- Two of these bars join the uprights of a wheelchair's backrest and carry its cushion from behind.
- The uprights' inner faces stand 443 mm apart.
- An M8 screw comes through each upright on the bar's axis. It goes into a threaded plug, made to suit the bar, whose flange puts 1.5 mm between bar and upright.
- Load: 500 N at the middle of one bar, when a patient throws themselves back.
- The cushion is taken off for washing, and the bars are then wiped with disinfectant.
- The whole chair is over its mass target, so every gram counts.
- 600 a year.

Bending at mid-span decides this bar. If the ends give no help, 500 N over 443 mm makes 500 × 0.443 / 4 = 55 N m.

A tube of 16 mm with a 1.5 mm wall has a section modulus of 227 mm³, so it sees 244 MPa. That is too near the 276 MPa yield of 6061. In 7075-T6, at about 470, the same tube has ample room and weighs only about 84 g. A solid bar of that diameter would weigh nearly three times as much.

The tube is sawn to 440 mm, which leaves room for a 1.5 mm flange at each end, and anodised. It has no holes or threads of its own: the plugs are bonded into its bore and take the screws, so nothing weakens the middle.

The model, in CadQuery:

```python
"""Back bar."""

import cadquery as cq

HINGE_PLAY = 0.5  # at each side of the backrest and of the overhead arms
PLATE, THICK_PLATE = 8, 12  # uprights, rails and brackets; side plates, lugs and motor plates
SIDE_Y = 243
LUG_Y = SIDE_Y - THICK_PLATE
BAR_D = 16
UPRIGHT_Y = LUG_Y - HINGE_PLAY - 1 - PLATE  # a bush's flange, 1 thick, lies at each hinge
BAR_WALL = 1.5
BAR_FLANGE = 1.5

d = BAR_D
half = UPRIGHT_Y
wall = BAR_WALL

result = (
    cq.Workplane("XY")
    .circle(d / 2)
    .circle(d / 2 - wall)
    .extrude(half - BAR_FLANGE, both=True)
)
```
